- Covers a grease nipple between services. It is opened and shut with a thumb, and it must stay on the machine when open.
- The nipple, measured from the underside of its 7 mm hexagon: hexagon to 2 mm, neck 4.9 mm in diameter, head 6.5 mm in diameter from 4.8 to 6.0 mm, top at 8 mm.
- Below the hexagon 1 mm of the nipple's 6 mm threaded shank stays free above a flat seat 9 to 11 mm across. The nipple is screwed in last.
- Outdoors, dusty, -20 to 100 °C, the range of the bearing unit that it sits on.
- 100,000 a year, as cheap as possible.

One moulding does three jobs: cover, tether and anchor. It is made of a thermoplastic copolyester elastomer (TPC) of about 55 Shore D, which is soft enough to snap over the head and to bend as a strap, and stands -20 to 100 °C. LDPE is as pliable and cheaper, but it lasts only to about 80 °C. That is 20 °C short: on a bearing at 100 °C the cap would soften and could let go. A polypropylene-based vulcanisate (TPV) stands the heat too, but it swells more in hot grease, which would loosen the cup. The TPC is coloured with carbon black against sunlight. It costs several times as much as LDPE by weight, but a cap weighs only 0.3 g.

- **Anchor:** an eye 10.5 mm across and 0.8 mm thick lies under the hexagon with 0.2 mm to spare. Its 5.9 mm hole can't pass the 7 mm hexagon.
- **Cover:** a cup with a 6.5 mm bore. A bead 0.15 mm high snaps in just behind the head and is low enough to strip off the mould's core.
- **Thumb grip:** a 9 mm flange that runs out 1 mm into a tab.
- **Tether:** a strap 2.8 mm wide, moulded with a 72 degree curl, so it bends only 108 degrees more to shut. It will take a set in time but still holds the cup.

Walls are 0.8 mm almost throughout, so the part cools evenly. The curl leaves the eye at an angle to the cup, so the eye's hole is tapered for a side core.

The part in build123d (millimetres):

```python
"""Dust cap of black TPC, about 55 Shore D, open as moulded. Z is from the seat under its eye, 1 mm below the hexagon's underside."""

from build123d import *

DRAFT = 1.5
PORT_D = 6
NIPPLE_HEAD = 6.5
CAP_T = 0.8
EYE_D, EYE_HOLE = 10.5, PORT_D - 0.1
STRAP_WIDE, STRAP_FLAT, STRAP_R, STRAP_CURL, STRAP_END = 2.8, 5.5, 15.5, 72, 4.8
CUP_HIGH, CUP_FLANGE, CUP_TAB = 6.6, 9, 1
CUP_BEAD, CUP_BEAD_Z = 0.15, 4.2  # snaps behind the nipple's head
CUP = Pos(STRAP_FLAT, 0, STRAP_R) * Rot(0, -STRAP_CURL, 0) * Pos(STRAP_END, 0, -STRAP_R)

bore, lean = NIPPLE_HEAD / 2, 0.06
with BuildPart() as cap:
    with BuildSketch(Plane.XZ):
        with BuildLine():
            flat = Line((0, CAP_T / 2), (STRAP_FLAT, CAP_T / 2))
            curl = JernArc(flat @ 1, flat % 1, STRAP_R - CAP_T / 2, STRAP_CURL)
            PolarLine(curl @ 1, STRAP_END, STRAP_CURL)
        trace(line_width=CAP_T)
    extrude(amount=STRAP_WIDE / 2, both=True)
    Cylinder(EYE_D / 2, CAP_T, align=(Align.CENTER, Align.CENTER, Align.MIN))
    with BuildSketch(Plane.XY.offset(CAP_T)):  # grips the thread; tapered for a side core that is square to the cup
        Circle(EYE_HOLE / 2)
    extrude(amount=-CAP_T, taper=STRAP_CURL - DRAFT - 90, mode=Mode.SUBTRACT)
    with BuildSketch(CUP):  # the flange runs out into a tab for the thumb
        SlotCenterPoint((CUP_TAB / 2, 0), (CUP_TAB, 0), CUP_FLANGE)
    extrude(amount=CAP_T)
    with BuildSketch(CUP * Plane.XZ.location):
        Polygon((bore - lean, CAP_T), (bore + CAP_T + lean, CAP_T), (bore + CAP_T - lean, CUP_HIGH), (bore + CAP_T / 4, CUP_HIGH),
                (bore - CUP_BEAD, CUP_BEAD_Z), (bore, CUP_BEAD_Z - 3 * CUP_BEAD), align=None)
    revolve(axis=CUP.z_axis)

result = cap.part
```
